- Holds the two ball bearings (12 x 28 x 8 mm) of a robot arm's shaft.
- Mounts behind a 3 mm steel plate. Datum: the plate's outer face and the shaft axis, square to it.
- The plate has a 32.2 mm hole on the axis and four 4.5 mm holes on a 46 mm pitch circle. M4 x 10 screws enter from outside.
- Worst loads: 80 N on the arm, 532 mm from the axis, either parallel to the axis or along the arm's swing against its end stop, a pin 30 mm from the axis that meets the plate.
- Room: just behind the plate a sensor's nut reaches to 27.4 mm from the axis. A 36 mm gearhead stands 48 mm away. Depth is free to 60 mm.
- The bearings are pressed in on a bench and must stay put if the arm is pulled.
- Dry, indoors; 600 a year.

Parallel to the axis, the load is a moment: 80 N x 0.532 m = 43 N m. I set the bearings 36 mm apart between centres, so each carries 1.2 kN, about half its static rating. Side by side, 8 mm apart, they would see over 5 kN. Along the swing, the same 43 N m puts 1.43 kN on the stop pin. It meets the plate 6 mm outside the outer bearing's centre, so that bearing carries 1.43 kN x 42 / 36 = 1.7 kN, about 70% of its static rating of 2.36 kN.

The housing is turned from 6061-T6 bar. Both 28 mm seats are bored in one chucking, so they share an axis. A lip of 25 mm bore stops the outer bearing; a groove for a 1.2 mm circlip, 29.4 mm across, holds the inner one. The 44 mm between them takes two bearings and a 28 mm spacer.

A 32 mm spigot, 2.5 mm long, centres the housing in the plate without standing proud. The flange is 54 mm across, just inside the sensor's nut, and 8 mm thick. Its four M4 threads engage 7 mm; the moment pulls the worst screw with roughly 540 N. Behind the flange the body is 35 mm across, which leaves 2.8 mm of wall at the groove.

CAD program (OpenSCAD, mm):

```openscad
// Shoulder housing. Z is the shaft's axis and points outward; the plate's outer face lies at Z = -34.

$fn = 96;

THICK = 3;
SEAT = -34;
HOUSING_END = -85;
HOUSING_FLANGE = 54;
HOUSING_PCD = 46;
BEARING_TOP = SEAT - THICK;
BEARING_LOW = -81;  // the shoulder's bearings stand 36 apart: 80 N outward on the arm's end put 1.2 kN on each, half their static rating
SHOULDER_BEARING = [12, 28, 8];
GROOVE = [29.4, 1.2];  // DIN 472: groove diameter, ring thickness
BORE_FIT = 0.01;
SIDES = [-1, 1];

r = SHOULDER_BEARING[1] / 2;
groove = GROOVE[0];
ring = GROOVE[1];
top = SEAT - 0.5;
slot = BEARING_LOW - ring - 0.1;
seat = r - BORE_FIT / 2;

function corners(x) = [for (u = SIDES, v = SIDES) [u * x, v * x]];

// Four places on a pitch circle, between the axes.
function circle_of(diameter) = corners(diameter / 2 / sqrt(2));

function xy(p) = [p[0], p[1]];

// The point at a distance from one point towards another.
function toward(from, to, distance) = from + (to - from) * distance / norm(to - from);

// An outline through points [x, y]; a third number chamfers that corner.
function outline(points) = let (n = len(points)) [
    for (i = [0 : n - 1])
        let (p = points[i], at = xy(p))
        each len(p) > 2
            ? [toward(at, xy(points[(i + n - 1) % n]), p[2]),
               toward(at, xy(points[(i + 1) % n]), p[2])]
            : [at]
];

// Revolves an outline of [radius, z] about Z.
module turned(points) {
    rotate_extrude() polygon(outline(points));
}

// Holes that reach depth to both sides of the height z.
module holes(d, points, z = 0, depth = 12) {
    for (p = points)
        translate([p[0], p[1], z])
            cylinder(d = d, h = 2 * depth, center = true);
}

difference() {
    turned([
        [r - 1.5, top, 0.3],
        [r + 2, top, 0.5],
        [r + 2, BEARING_TOP],
        [HOUSING_FLANGE / 2, BEARING_TOP, 0.4],
        [HOUSING_FLANGE / 2, BEARING_TOP - 8, 0.4],
        [r + 3.5, BEARING_TOP - 8],
        [r + 3.5, HOUSING_END, 0.5],
        [seat, HOUSING_END, 0.6],
        [seat, slot],
        [groove / 2, slot],
        [groove / 2, BEARING_LOW],
        [seat, BEARING_LOW],
        [seat, BEARING_TOP],
        [r - 1.5, BEARING_TOP]
    ]);
    holes(4, circle_of(HOUSING_PCD), BEARING_TOP);
}
```
